Background: a 5.7 kg drone lands on two level carbon tubes. Their ends are thin, sharp and open, and need a foot.

What the foot has to do:
- Close the end of a tube of 18 mm outside and 17 mm inside diameter, and stay on without glue, so that a crew can replace it.
- Touch hard ground before anything else. A fitting at the middle of the tube reaches 11.8 mm from the tube's axis.
- Take 42 N in a 3 g landing on all four feet, and about 84 N if one skid lands first.
- Slide over grass and stones without catching.
- Bear sun, rain and frost.

We need 480 a year, plus spares.

Grip, cushioning and weather all point to rubber. EPDM stands sun and ozone, and 480 alike pieces a year justify a simple press mould.

The cap is a cup 24 mm across. Its 12 mm radius puts it on the ground before the 11.8 mm fitting. The bore is 17.2 mm, so the 18 mm tube stretches it by 0.8 / 17.2, nearly 5%. Over 23 mm of length, that holds it without glue.

The side wall is 3.4 mm thick and cushions the first touch. Stretched over the tube, the cap has a radius of about 12.3 mm, 0.5 mm more than the fitting. Under 42 N the carbon tube, free for some 150 mm, bends by 42 x 150³ / (3 x 100,000 x 1,053) = 0.45 mm, and the rubber gives a few tenths more. So in a 3 g landing on hard ground the fitting comes down too and takes the rest of the load. The end wall is 4 mm, and still about 3.6 mm where the tube's sharp rim bears. Inside that rim it is dished by 1.5 mm.

A 5 mm radius round the closed end lets it ride over stones. The mouth needs rounding too: left square, it would be a step about 3.3 mm high. On the trailing foot it faces the way the drone slides, so grass and stones would catch there and could drag the cap off. Its outer edge therefore has a 2.5 mm radius, which leaves a lip of less than 1 mm against the tube. The mould parts where that radius starts, 2.5 mm from the mouth. The dish narrows away from the mouth, so the core draws straight out.

CAD program (OpenSCAD, mm):

```openscad
// Skid cap.

$fn = 96;

TUBE_D = 18;
SKID_Z = 12;
SKID_CAP_L = 27;
SKID_CAP_END = 4;
SKID_CAP_GRIP = TUBE_D - 0.8;

END_R = 5;
MOUTH_R = 2.5;  // keeps the mouth from catching on grass and stones
DISH_R1 = 7.5;
DISH_R2 = 6;
DISH_H = 1.5;

MOUTH_Z = SKID_CAP_END - SKID_CAP_L;

// points of an arc about c, from angle a0 to a1
function arc(c, r, a0, a1, n = 24) =
    [for (i = [0:n]) let (a = a0 + (a1 - a0) * i / n) c + r * [cos(a), sin(a)]];

rotate_extrude()
    polygon(concat(
        [[SKID_CAP_GRIP / 2, MOUTH_Z]],
        arc([SKID_Z - MOUTH_R, MOUTH_Z + MOUTH_R], MOUTH_R, -90, 0),
        arc([SKID_Z - END_R, SKID_CAP_END - END_R], END_R, 0, 90),
        [
            [0, SKID_CAP_END],
            // dished inside the tube's rim
            [0, DISH_H],
            [DISH_R2, DISH_H],
            [DISH_R1, 0],
            [SKID_CAP_GRIP / 2, 0]
        ]
    ));
```
